- A finger grip for the screw that holds an accessory on a drone's nose. Crews turn it with gloves on, without tools.
- Screw: M3 × 12 with a hexagon head 5.5 mm across flats and 2 mm high. It must never turn or come loose in the grip.
- Below the grip: the accessory's ear, 3 mm thick, with a flat top 7 mm across and a 3.3 mm hole. Under the ear, a threaded insert 4 mm deep.
- The ear lies in a shallow round recess, 9.2 mm across.
- Finger torque: about 0.15 N m.
- Rain, sun and cold; a lost one means an accessory that can't be fitted.
- 20,000 a year.

The recess leaves 9.2 mm, so the knob is 8.6 mm across. To give fingers something to hold, it is 9.2 mm high with 16 flutes.

It is moulded in PC-ABS over the screw. The hexagon then can't turn, and 1.6 mm of plastic over the head keeps it in. A pressed or glued knob could work loose.

The head's underside sits 5.6 mm up, so 6.4 mm of screw stands out. After the 3 mm ear, 3.4 mm engages the 4 mm insert without reaching its end. Round the head's corners the wall is about 1 mm, and less at the flutes, so these are only about 0.4 mm deep.

The foot tapers to 6.2 mm and lands on the ear's flat top. 0.15 N m on an M3 thread clamps with about 250 N, and on the 22 mm² of contact that is 12 MPa, which the plastic bears. The flutes start above a plain band and widen upward, so the knob leaves its mould.

The part in FreeCAD (millimetres):

```python
"""Thumb knob."""

import math
import FreeCAD as App
import Part
from FreeCAD import Vector

KNOB_D = 8.6
KNOB_HIGH = 9.2


def tan(degrees):
    return math.tan(math.radians(degrees))


def polar(r, degrees):
    return r * math.cos(math.radians(degrees)), r * math.sin(math.radians(degrees))


STUD_HEAD, STUD_LONG, KNOB_WAIST = 5.6, 12, 2.2


def make_thumb_stud():
    corner = 2.75 / math.cos(math.radians(30))
    hexagon = Part.makePolygon([Vector(*polar(corner, 60 * k), 0) for k in range(7)])
    head = Part.Face(hexagon).extrude(Vector(0, 0, 2))
    shank = Part.makeCylinder(1.5, STUD_LONG, Vector(0, 0, -STUD_LONG))
    return head.fuse(shank).removeSplitter()


r = KNOB_D / 2

# The side leans in by 0.1 towards the top and rounds over into it
rounding = 0.6
lean = math.degrees(math.atan2(0.1, KNOB_HIGH - KNOB_WAIST))
centre_z = KNOB_HIGH - rounding
centre_x = r - (centre_z - KNOB_WAIST) * tan(lean) - rounding / math.cos(math.radians(lean))
centre = Vector(centre_x, 0, centre_z)
arc_start, arc_middle, arc_end = [
    centre + Vector(math.cos(math.radians(a)), 0, math.sin(math.radians(a))) * rounding
    for a in (lean, (lean + 90) / 2, 90)
]

sides = Part.makePolygon([
    arc_end,
    Vector(0, 0, KNOB_HIGH),
    Vector(0, 0, 0),
    Vector(3.1, 0, 0),
    Vector(r, 0, KNOB_WAIST - 0.6),
    Vector(r, 0, KNOB_WAIST),
    arc_start,
])
arc = Part.Arc(arc_start, arc_middle, arc_end).toShape()
profile = Part.Face(Part.Wire(sides.Edges + [arc]))
knob = profile.revolve(Vector(0, 0, 0), Vector(0, 0, 1), 360)

# Grip flutes, widening upwards
flute_start = KNOB_WAIST + 0.6
flute_high = KNOB_HIGH + 1 - flute_start
flutes = [
    Part.makeCone(0.45, 0.45 + flute_high * tan(0.8), flute_high,
                  Vector(*polar(r + 0.05, 22.5 * k), flute_start))
    for k in range(16)
]
knob = knob.cut(flutes)

stud = make_thumb_stud().translated(Vector(0, 0, STUD_HEAD))
knob = knob.cut(stud)

result = knob.removeSplitter()
Part.show(result)
```
